Four slit brass sleeves in a 100 A socket each grip a 10 mm plug pin with four fingers. Brass slowly loses its spring when warm, so something else must keep the fingers pressed on the pin for the socket's whole life.

- Seat: a groove round the fingers, 14 mm across and 12.6 mm wide.
- Fitting: over the sleeve's nose, past a lip 14.4 mm across.
- Room: the chamber round the sleeve is 16.4 mm across at the tip, and the fingers must still be able to spread.
- Force: at least 100 N in all on the smallest pin, 9.8 mm.
- Surroundings: damp air, and heat from the current.
- Quantity: 40,000 a year, four to a socket.

A closed ring could be slipped on with the fingers pinched together, but it would not spring in and out with them, so this is an open band. It covers 300° of the groove and so reaches all four fingers, and each end runs on straight for 1 mm. The gap of about 5 mm lets it open over the 14.4 mm lip.

Type 301 stainless strip keeps its spring at temperatures where brass relaxes, and it does not rust. It is stamped flat and curled. These are its sizes when seated; before fitting, the band is curled 25° tighter, and that difference makes the force.

The strip is 12 mm wide, which nearly fills the groove, and 0.6 mm thick. Seated, it measures 15.2 mm across, so 0.6 mm is left all round in the chamber for the fingers to spread. I estimate 120 N on the 9.8 mm pin, to be measured.

CAD program (OpenSCAD, mm):

```openscad
// Contact spring.

$fn = 96;

PHASE_BAND = [14, 0.6, 12];  // seat diameter, thickness, width
BAND_ARC = 300;
BAND_TAIL = 1;

// An arc of radius r from +x, with a straight tangent tail at each end
function tailed_arc(r) = [
    [r, -BAND_TAIL],
    for (a = [0 : 360 / $fn : BAND_ARC]) [r * cos(a), r * sin(a)],
    [r * cos(BAND_ARC) - BAND_TAIL * sin(BAND_ARC),
     r * sin(BAND_ARC) + BAND_TAIL * cos(BAND_ARC)]
];

// An open band that closes a sleeve's fingers on the pin, drawn as seated; it is curled tighter before fitting
module spring_band(seat_d, thick, width) {
    r = seat_d / 2;
    inner = tailed_arc(r);
    outer = tailed_arc(r + thick);
    translate([0, 0, -width])
        linear_extrude(height = width)
            polygon(concat(outer, [for (i = [len(inner) - 1 : -1 : 0]) inner[i]]));
}

spring_band(PHASE_BAND[0], PHASE_BAND[1], PHASE_BAND[2]);
```
